This block presses a pump's tube onto its rollers and lifts out for loading. Datum: rotor axis, x across, y up.

- Three rollers, 21 mm wide, sweep a 36 mm radius. The tube is 12.7 mm across with 2.4 walls; squeeze the two walls to about 80% of their thickness. One roller must always seal.
- The tube leaves at 24° below level, pressed up against the block near x = ±49.
- Walls 31 mm apart have guide faces at x = ±51.5, stops at y = 8, and lugs 2.5 mm high at x = ±9 to 11.4, y = 51 to 58.
- A camshaft, 11 mm across, at y = 50, moves the block against 150 N. It is pushed in endways; its finger needs a way 6 mm wide, 9 from the axis.
- A 4 mm lever from the shaft's middle swings 180° over the top and must stop level at both ends.

We build 2,000 a year; any mould may have two slides.

The bed's radius is 39.75 mm, a gap of 3.75 over the rollers, or 78% of two walls. It spans 122°, more than the rollers' 120° spacing, and ends in 4.5 mm straights that ease each roller in.

I mould it in PPS-GF40, stiff enough to hold that gap. A core withdrawn downwards forms the bed without draft or seam. Two slides core the faces, leaving 3.5 mm behind the bed and a 3 mm web.

The block is 30.6 mm thick, 0.2 clear of each wall. Ribs 2.5 mm high guide it at x = ±51.3, and grooves take the lugs. Lips 24.6 mm apart keep the tube on the rollers.

The camshaft passes through a keyhole with an 11.2 mm bore. A channel 4.4 mm wide crosses the top, and its floor, 2 mm below the shaft's axis, stops the lever at both ends.

The part in build123d (millimetres):

```python
"""Pressure block."""

from math import cos, radians, sin
from build123d import *

HEAD_HALF, HEAD_TOP, HEAD_BOTTOM, HEAD_R, SHOULDER_Y, CROWN = 54, 62.5, -44, 18, 26.5, (34.5, 54)
ROOM = 31
WALL = 2.5
RIB = 2
PLAY = 0.2
DRAFT = 1
ROLLER_D = 20
PITCH_R = 26
TUBE_D = 12.7
PINCH, WRAP, RUN_IN, EXIT, TUBE_BEND = 3.75, 61, 4.5, 24, 14  # the gap is 0.8 of two walls; the bed spans 122 degrees, with a straight run-in at each end
BED_R = PITCH_R + ROLLER_D / 2 + PINCH
BLOCK_T, SKIN, BED_WALL, LIP, LEAD_IN = ROOM - 2 * PLAY, 3, 3.5, 2.5, 0.8
CAM_Y = 50
CAM_D = 11
CHANNEL = 4.4
THROW = 7
NOSE_R = 1.7
FINGER_WAY = 6
LEVER_D = 4
GUIDE_X = (49.5, HEAD_HALF - WALL - PLAY)
GUIDE_H = 2.5
BLOCK_STOP_Y = 8
SEAT_PLAY = 0.3
STEADY_X = (9, 11.4)
CUT = Mode.SUBTRACT


def polar(r, angle):
    return Vector(r * cos(radians(angle)), r * sin(radians(angle)))


BED_END = polar(BED_R - TUBE_D / 2, 90 - WRAP) + polar(RUN_IN, -WRAP)
BEND_AT = BED_END + polar(TUBE_BEND, 90 - WRAP)


def drafted(sketch, start, end, angle=DRAFT):
    """The sketch's faces, standing at z = start and narrowing toward z = end."""
    foot = Plane((0, 0, start), z_dir=(0, 0, end - start))
    prisms = [Solid.extrude(Pos(0, 0, start) * face, (0, 0, end - start)) for face in sketch.faces()]
    return [prism.draft(prism.faces().filter_by(Plane.XY, reverse=True), foot, angle) for prism in prisms]


def head_outline(inset=0):
    with BuildSketch() as outline:
        with BuildLine():
            left = (-CROWN[0], CROWN[1])
            Polyline(left, (-HEAD_HALF, SHOULDER_Y), (-HEAD_HALF, HEAD_BOTTOM), (HEAD_HALF, HEAD_BOTTOM), (HEAD_HALF, SHOULDER_Y), CROWN)
            ThreePointArc(CROWN, (0, HEAD_TOP), left)
        make_face()
        fillet(outline.vertices().group_by(Axis.Y)[0], HEAD_R)
        if inset:
            offset(amount=-inset)
    return outline.sketch


def under_block(rise=0):
    """All that lies under the block's bed and feet."""
    bed, foot = BED_R + rise, TUBE_BEND - TUBE_D / 2 - rise
    with BuildSketch() as room:
        with BuildLine():
            crown = CenterArc((0, 0), bed, 90, -WRAP)
            heel = CenterArc(BEND_AT, foot, 270 - WRAP, WRAP - EXIT)
            Line(crown @ 1, heel @ 0)
            toe = heel @ 1 + polar(HEAD_HALF, -EXIT)
            Polyline(heel @ 1, toe, (toe.X, 2 * HEAD_BOTTOM), (0, 2 * HEAD_BOTTOM), (0, bed))
        make_face()
        mirror(about=Plane.YZ)
    return room.sketch


def block_channel():
    with BuildPart() as channel:
        with BuildSketch(Plane.XZ.offset(LEVER_D / 2 - CAM_Y)):
            Rectangle(2 * HEAD_HALF, CHANNEL)
        extrude(amount=-20, taper=-DRAFT)
    return channel.part


def cam_keyhole():
    with BuildSketch() as hole, Locations((0, CAM_Y)):
        Circle(CAM_D / 2 + 0.1)
        Rectangle(FINGER_WAY, THROW + NOSE_R + 0.3, align=(Align.CENTER, Align.MIN))
    return hole.sketch


floor, column, track, bed = CAM_Y - LEVER_D / 2, CAM_D / 2 + 1.5, STEADY_X[1] + PLAY, under_block()
with BuildSketch() as profile:
    add(head_outline())
    Trapezoid(2 * HEAD_HALF, HEAD_TOP + 1, 90 - DRAFT, align=(Align.CENTER, Align.MIN), mode=Mode.INTERSECT)
    add(bed, mode=CUT)
with BuildSketch() as pockets:  # cored from both faces
    add(head_outline(WALL))
    add(under_block(BED_WALL), mode=CUT)
    with Locations((0, floor - WALL / 2)):
        Rectangle(2 * HEAD_HALF, WALL, mode=CUT)
    with Locations((0, CAM_Y)):
        Circle(CAM_D / 2 + WALL, mode=CUT)
        Rectangle(2 * column, CAM_Y, align=(Align.CENTER, Align.MAX), mode=CUT)
        Rectangle(FINGER_WAY + 2 * WALL, CAM_Y, mode=CUT)
        with GridLocations(2 * track + RIB, 0, 2, 1):
            Rectangle(RIB, CAM_Y, mode=CUT)
    with GridLocations(2 * HEAD_HALF, 0, 2, 1):
        Rectangle(2 * (HEAD_HALF - GUIDE_X[0]), 4 * HEAD_TOP, mode=CUT)
with BuildSketch() as grooves, Locations((0, floor + 1)), GridLocations(column + track, 0, 2, 1):  # the walls' lugs come in here
    Rectangle(track - column, CAM_Y, align=(Align.CENTER, Align.MAX))
with BuildPart() as block:
    extrude(profile.sketch, BLOCK_T / 2)
    underside = [edge for edge in block.edges().group_by(Axis.Z)[-1] if bed.distance_to(edge @ 0.5 - (0, 0, BLOCK_T / 2)) < 0.01]
    chamfer(underside, 2 * LEAD_IN)  # finds the way between the walls
    with BuildSketch(Plane.XY.offset(BLOCK_T / 2)):  # guide ribs, with a lead-in
        (inner, outer), foot = GUIDE_X, BLOCK_STOP_Y + SEAT_PLAY
        Polygon((inner, foot), (outer - LEAD_IN, foot), (outer, foot + 2 * LEAD_IN), (outer, HEAD_TOP), (inner, HEAD_TOP), align=None)
        mirror(about=Plane.YZ)
        add(profile.sketch, mode=Mode.INTERSECT)
    extrude(amount=GUIDE_H, both=True)
    with BuildSketch(Plane.XY.offset(BLOCK_T / 2)):  # a lip keeps the tube on the rollers
        Circle(BED_R + LIP)
        Circle(BED_R - LIP, mode=CUT)
        Polygon((0, 0), polar(4 * BED_R, 45), polar(4 * BED_R, 135), align=None, mode=Mode.INTERSECT)
    extrude(amount=-SKIN)
    for pocket in pockets.faces():
        web = CHANNEL / 2 + WALL if pocket.center().Y > floor else SKIN / 2
        add(drafted(pocket, BLOCK_T / 2, web), mode=CUT)
    add(drafted(grooves.sketch, BLOCK_T / 2, BLOCK_T / 2 - SKIN), mode=CUT)
    mirror(about=Plane.XY)
    add(block_channel(), mode=CUT)
    extrude(cam_keyhole(), BLOCK_T / 2, both=True, mode=CUT)

result = block.part
```
